- Carries a drone's satellite receiver, with its compass, at the back of the body, and screens it from the electronics below.
- The receiver is 48 mm across, weighs 32 g and is stuck down by tape. Its centre is 120 mm behind the body's centre, on the centre line.
- Support: four M3 screws with 6 mm spacers, 12 mm to each side of the centre line, 66 and 88 mm behind the body's centre.
- The body's plate ends 121 mm back, so the receiver's rear half has nothing under it.
- The compass must not be disturbed by magnetic material.
- A hard landing reaches 14 g.
- It sits under a canopy, sheltered from rain.
- 500 a year.

A compass rules out steel, and a radio screen has to conduct, so the plate is aluminium: 5052-H32 sheet, 1.5 mm thick. It is laser-cut and tumbled, with no bend. Under the canopy it needs no coating.

It measures 52 x 86 mm. The receiver has a 2 mm margin at both sides and at the rear, so it lies fully on metal. At the front the plate runs 6 mm past the first screws. The corners have a 4 mm radius.

The receiver's centre lies 32 mm behind the rear screws. At 14 g it presses with 0.032 × 14 × 9.81 = 4.4 N, or 141 N mm. The 58 mm of plate behind those screws weighs 12 g and adds 0.012 × 14 × 9.81 × 29 = 48 N mm, which makes 189 N mm. Through the two 3.4 mm holes the section modulus is 45.2 × 1.5² / 6 = 17 mm³, which gives 11 MPa. That is far below yield, so no rib or flange is needed.

The model, in OpenSCAD:

```openscad
// Shield. The origin is the centre of the plate's underside, 103 mm behind the body's centre; +y points to the rear and +z up.

$fn = 96;

clear_m3 = 3.4;  // ISO 273 medium clearance hole
shield = [52, 86, 1.5];
shield_y = 103;
shield_pitch = [24, 22];
shield_foot_y = 77;
corner_r = 4;
thickness = shield[2];

module corners(pitch, x = 0, y = 0) {
    for (i = [-1, 1], j = [-1, 1])
        translate([x + i * pitch[0] / 2, y + j * pitch[1] / 2])
            children();
}

module outline() {
    offset(r = corner_r)
        square([shield[0] - 2 * corner_r, shield[1] - 2 * corner_r], center = true);
}

linear_extrude(height = thickness)
    difference() {
        outline();
        corners(shield_pitch, y = shield_foot_y - shield_y)
            circle(d = clear_m3);
    }
```
